We need the seal between the door and body of an indoor switchgear cabinet that must be IP54 when shut.

- The body ends in a closed rectangular frame of 2 mm sheet, standing edge-on to the door. It measures 558 x 958 mm outside, has square corners, and is centred on the door.
- With the door locked, 4.5 mm remain between that edge and the door's flat inner face.
- The seal stays on the door when it opens, and must take up small errors in the frame's position and flatness.
- On the lock side, nuts on the door reach out to 269 mm from its upright centreline. Stay outside them.
- The door is closed by hand, with two quarter-turn locks.
- Plant rooms of up to 40 °C.
- One per cabinet, 600 cabinets a year.

A 2 mm edge has to seal across a 4.5 mm gap, and a hand has to close the door on it. That calls for a soft bead into which the edge can sink. It is skinned polyurethane foam, formed in a groove under a flat lid and bonded to the door as one closed ring, so no butt joint can leak.

The bead is 7 mm high. Shut, the edge sinks in by 7 − 4.5 = 2.5 mm, or 36% of the height. An error of 1 mm in the gap still leaves 1.5 mm of squeeze.

Its centreline measures 556 x 956 mm, the middle of the frame's sheet. The bead is about 10 mm wide, so along the straight sides the edge has some 4 mm of foam on either side. The crown's edges are rounded 3 mm, which leaves a flat of about 4 mm under the 2 mm edge. The sides lean 2°, so that the ring leaves its groove. The ring's corners have radii of 8 mm outside and 4 mm inside. An outer radius of 14 mm would keep the bead's width round the corner, but is too large for the frame's square corners: their tips would lie (14 − 4) × √2 = 14.1 mm from the arc's centre, just outside the foam, and only some 2.5 mm of foam would lie beyond the sheet's inner corner, against 6 mm along the sides. With 8 mm, the tips lie (8 − 4) × √2 = 5.7 mm from the arc's centre, with 2.3 mm of foam beyond them, and some 5 mm lies beyond the sheet's inner corner.

The part in CadQuery (millimetres):

```python
"""Door gasket. A foam bead over the lip's edge, which sinks 2.5 into it."""

import cadquery as cq

WIDTH = 600
HEIGHT = 1000
SHEET = 2
LIP_INSET = 21
LIP_X, LIP_Z = WIDTH / 2 - LIP_INSET, HEIGHT / 2 - LIP_INSET
GASKET_W, GASKET_H = 10, 7


def rectangle(width, height, radius):
    return cq.Sketch().rect(width, height).vertices().fillet(radius)


width, height = 2 * LIP_X - SHEET, 2 * LIP_Z - SHEET
gasket = (
    cq.Workplane("XY")
    .placeSketch(rectangle(width + GASKET_W, height + GASKET_W, radius=8))  # keeps the lip's square corners on the foam
    .extrude(GASKET_H, taper=2)
    .faces(">Z")
    .workplane()
    .placeSketch(rectangle(width - GASKET_W, height - GASKET_W, radius=4))
    .cutBlind(-GASKET_H, taper=2)
    .faces(">Z")
    .edges()
    .fillet(3)
)

result = gasket
```
